- Job: the foot of a table-top wind ornament. It stands loose on a sill and keeps a tall, light column upright.
- Datum: centre of the part's top face.
- A 6 mm rod is glued in on the vertical axis and reaches 45 mm below the datum.
- A round plinth, 84 mm across, is glued on top, centred on the rod.
- Everything above weighs about 0.7 kg, centred about 200 mm above the datum and up to 4 mm off the axis.
- Wind pushes with 1.2 N, 336 mm above the datum, from any side.
- The whole ornament must stand on a 10 degree slope, weigh under 1.6 kg and fit a sill 130 mm deep.
- Sills may be slightly uneven. Damp air, no rain.
- 200 a year.

This piece has to be the ballast, so I make it solid cherry, 114 × 114 × 95 mm, about 0.67 kg. That puts the ornament at 1.35 kg, with its centre of mass about 180 mm up. With 55 mm of lever it rights itself with 0.73 N·m, against 1.2 × 0.431 = 0.52 N·m from the wind, and it tips only near 17 degrees.

The block is routed from a sawn blank. Two crossing channels, 54 mm wide and 8.5 mm deep, run right through the underside. They leave four feet at the corners, which sit better on an uneven sill than a full face would and keep the whole 114 mm stance. The upright corners have a 10 mm radius and the top edge 1.5 mm. A 6.1 mm hole, 45 mm deep, takes the rod with room for glue.

CAD program (CadQuery, mm):

```python
"""Base, standing on z = 0 with its axis on z; the brief's datum is at z = BASE_H."""

import cadquery as cq

BASE_W, BASE_H, BASE_R, BASE_EDGE = 114, 95, 10, 1.5
CHANNEL_W, CHANNEL_H = 54, 8.5  # two crossing channels leave the four feet
SPIKE_SEAT = 45
SPIKE_BORE = 6.1
ON_FLOOR = (True, True, False)

base = (
    cq.Workplane("XY")
    .box(BASE_W, BASE_W, BASE_H, centered=ON_FLOOR)
    .edges("|Z")
    .fillet(BASE_R)
    .faces(">Z")
    .edges()
    .fillet(BASE_EDGE)
    .cut(cq.Workplane("XY").box(BASE_W, CHANNEL_W, CHANNEL_H, centered=ON_FLOOR))
    .cut(cq.Workplane("XY").box(CHANNEL_W, BASE_W, CHANNEL_H, centered=ON_FLOOR))
    .faces(">Z")
    .workplane(origin=(0, 0, BASE_H))
    .hole(SPIKE_BORE, SPIKE_SEAT)
)

result = base
```
